In a simulator the crew cabin opens forward into a narrower cockpit. On each side a strip of the cabin's front stays open, and stray light would reach the outside picture. Close it; 12 pieces a year.

Distances are y from the centreline and z from the hall floor.

- The cabin's corner post is a steel hollow section, 40 wide, from y = 1,520 to 1,560. Its corners are rounded to 8, so its front face is flat from y = 1,528 to 1,552.
- The cockpit's floor edge is at y = 1,010 and its side wall at 1,000. The wall begins 10 in front of the post's front face and stands from z = 3,280, the top of the cockpit floor, to 4,030, with the windows above.
- Steel floor at z = 3,125; underside of the upper deck at z = 5,170. The deck is lifted on later and must come off again.
- No load but its own weight, with the cab in motion.

A flat sheet closes all but a slit beside the cockpit: it blocks light and carries only itself. I lay it on the front face of the corner post instead of fitting it between post and cockpit. The 24 of flat face then takes up scatter in the welded cabin and gives an easy weld, along the groove at the post's rounded inner corner.

It reaches inward to y = 1,012, which is 2 outside the cockpit floor's edge, so it is 548 wide. The sheet alone misses the cockpit's side wall by 12, and light would pass through that slit. A steel angle 30 x 30 x 3, 750 long, covers it: it stands on the cockpit floor, with one leg welded to the sheet's front face and the other to the wall's outer face. It laps the sheet by 18 and the wall by 22. It is welded on in the cab, once the sheet stands, so sheets and angles are alike on both sides; the program draws the left side, and the right is its mirror image. The height is 2,045, from the floor to the deck. Post and floor are welded to it; the deck only rests above, so it can still be lifted off.

At 2 mm thick the sheet weighs about 18 kg and welds without burning through. The angle adds 1 kg. S355 is the cabin's own material. The laser cuts it to size with no folds or holes, and it is painted.

CAD program (CadQuery, mm):

```python
"""Left bulkhead with its angle, drawn flat: x runs outward from the sheet's inner edge (y = 1,012 in the brief), y is the height above the hall floor, z the thickness, toward the front."""

import cadquery as cq

FLOOR_Z = 3125
POST = (60, 40, 4)
CABIN_Y = 1560
DOOR_TOP = 5130
ROOF_DECK_Z = DOOR_TOP + POST[1]
COCKPIT_R = 1000
COCKPIT_Z, COCKPIT_H = 3280, 750  # top of the cockpit floor, height of its side wall
ANGLE = (30, 3)  # leg and thickness; it covers the slit beside the wall


def slab(x, y, z):
    return cq.Workplane("XY", origin=(x[0], y[0], z[0])).box(
        x[1] - x[0], y[1] - y[0], z[1] - z[0], centered=False
    )


x = (0, CABIN_Y - COCKPIT_R - 12)
y = (FLOOR_Z, ROOF_DECK_Z)
z = (0, 2)
wall_x, wall_y = -12, (COCKPIT_Z, COCKPIT_Z + COCKPIT_H)  # outer face of the cockpit's side wall

result = (
    slab(x, y, z)
    .union(slab((wall_x, wall_x + ANGLE[0]), wall_y, (z[1], z[1] + ANGLE[1])))  # leg on the sheet's front face
    .union(slab((wall_x, wall_x + ANGLE[1]), wall_y, (z[1], z[1] + ANGLE[0])))  # leg on the wall's outer face
)
```
